Floor gratings cover a wet pit beside a track. Each is 487 x 447 mm and 30 mm high, and must lie flush with the floor. It spans a 505 mm gap between the rail's side and the pit wall, so its 447 mm edges each need a support. One support design should suit both sides.

Rail and wall offer M12 fixing points 340 mm apart, 28 mm below the grating's underside. The hold-down clips come down through the mesh with M6 screws, 240 mm apart and 32.5 mm out from the rail or wall.

A person may put 1 kN on one edge. The support may not be longer than the grating's edge. Quantity: 36 a year, twelve per machine.

A level leg for the grating and an upright leg against rail or wall make this an angle, so I saw it from 50 x 50 x 5 stock in S235.

The grating leaves 9 mm free at each side, so it rests on 41 mm of the leg. With 1 kN taken 45 mm out, the root bends with 45 N m over 1,750 mm³, about 26 MPa. The 420 mm length stays inside the 447 mm edge.

The upright leg has two 13.5 mm holes, 340 mm apart and 28 mm down, with enough play for anchors set in concrete. The level leg has two M6 threads, 240 mm apart and 32.5 mm out. In 5 mm of steel they hold a clip well enough and need no nut under the floor. Paint covers it after drilling.

CAD program (CadQuery, mm):

```python
"""Grating ledge. An angle along z: a grating lies on its leg along x, and the other is bolted to the rail or the pit's wall.

Drawn upside down: y points down from the grating's underside, and x out from the rail or wall.
"""

import cadquery as cq

CLEAR = {4: 4.5, 5: 5.5, 6: 6.6, 8: 9, 10: 11, 12: 13.5, 16: 17.5, 20: 22}
GAUGE = 1435
RAIL = (40, 80)
RAIL_X = (GAUGE + RAIL[0]) / 2
GRATING_X = 1010
LEDGE = (50, 5)
LEDGE_L = 420
LEDGE_SCREWS = (340, 28)
GRATING_CLIPS = (440, 240)
PIT_WALL = GRATING_X - RAIL_X - RAIL[0] / 2  # rail and pit wall, from a grating's middle

(leg, t), (apart, down) = LEDGE, LEDGE_SCREWS

ledge = (
    cq.Workplane("XY")
    .polyline([(0, 0), (leg, 0), (leg, t), (t, t), (t, leg), (0, leg)])
    .close()
    .extrude(LEDGE_L / 2, both=True)
)
screws = (
    cq.Workplane("YZ")
    .center(down, 0)
    .rarray(1, apart, 1, 2)
    .circle(CLEAR[12] / 2)
    .extrude(t)
)
clips = (
    cq.Workplane("XZ")
    .center(PIT_WALL - GRATING_CLIPS[0] / 2, 0)
    .rarray(1, GRATING_CLIPS[1], 1, 2)
    .circle(6 / 2)
    .extrude(-t)
)

result = ledge.cut(screws).cut(clips)
```
